- Holds an inductive switch that tells whether a telescopic mast is in the lowest 70 mm of its lift.
- Datum: the foot plate's top, the mast's centre plane, and the front face of its moving outer tube.
- The switch is 36 wide, 26 high and 12 mm deep, with two M4 threads 24 mm apart in its back. Its centre belongs 128 mm above the foot and 34 mm to the near side.
- Its sensing face must stand 3 mm from the tube; its range is 6 mm.
- A hydraulic stem of 20 mm diameter runs forward on the centre plane, 15 mm above the foot.
- The steel foot plate can be welded.
- Expect a 50 N knock at switch height during service, and oily dust.
- One per machine, 12 machines a year.

What matters is the 3 mm gap: a knock must not close it or open it past the switch's range. I use a flat upright 36 mm wide and 6 mm thick. A 50 N push at 128 mm bends it by 50 × 128³ / (3 × 210,000 × 648) = 0.26 mm. At 3 mm thickness it would move eight times as far, about 2 mm.

The post is as wide as the switch, so its inner edge stays 6 mm from the hydraulic stem. It ends level with the switch's top, 141 mm above the foot, with rounded upper corners.

Two 4.5 mm holes let the switch be screwed on from behind. S235 is strong enough and welds readily to the foot. One laser-cut blank needs no bend, so no bend angle can upset the gap. The weld still can: one degree of lean moves the switch by 128 × tan 1° = 2.2 mm. Set the post square to the foot after welding, and check the 3 mm with the mast lowered.

The part in CadQuery (millimetres):

```python
"""Switch post. Carries the stowed switch, on the mast's foot.

Drawn in its place on the machine: the foot's top is z = 107, the outer tube's front face x = -320 when lowered,
and the mast's centre plane y = 0. Forward is +x, and the near side is toward -y.
"""

import cadquery as cq

HEAVY = 12
FLOOR_Z = 80
SOLE_Z = FLOOR_Z + HEAVY
SENSOR_PLATE_T = 6
GUARD_SWITCH = (36, 26, 12)
MAST_X = -420
MAST_FOOT_T = 15  # thickness of the foot plate
FOOT_Z = SOLE_Z + MAST_FOOT_T
MAST = [(140, FOOT_Z, 1560), (160, 135, 1590), (180, 150, 1620), (200, 165, 1650)]  # side, bottom and top when stowed
STOWED_X, STOWED_Y, STOWED_Z = MAST_X + MAST[3][0] / 2 + 3 + GUARD_SWITCH[2], -34, MAST[3][1] + 70  # the switch sees the outer section in the lowest 70 of the lift
CLEAR = {3: 3.4, 4: 4.5, 5: 5.5, 6: 6.6, 8: 9, 10: 11, 12: 13.5, 16: 17.5, 20: 22}

w, h, _ = GUARD_SWITCH
post = (
    cq.Workplane("YZ", origin=(STOWED_X, STOWED_Y, FOOT_Z))
    .box(w, STOWED_Z + h / 2 - FOOT_Z, SENSOR_PLATE_T, centered=(True, False, False))
    .edges("|X and >Z")
    .fillet(4)
    .faces(">X")
    .workplane(origin=(STOWED_X, STOWED_Y, STOWED_Z))
    .rarray(w - 12, 1, 2, 1)
    .hole(CLEAR[4])
)

result = post
```
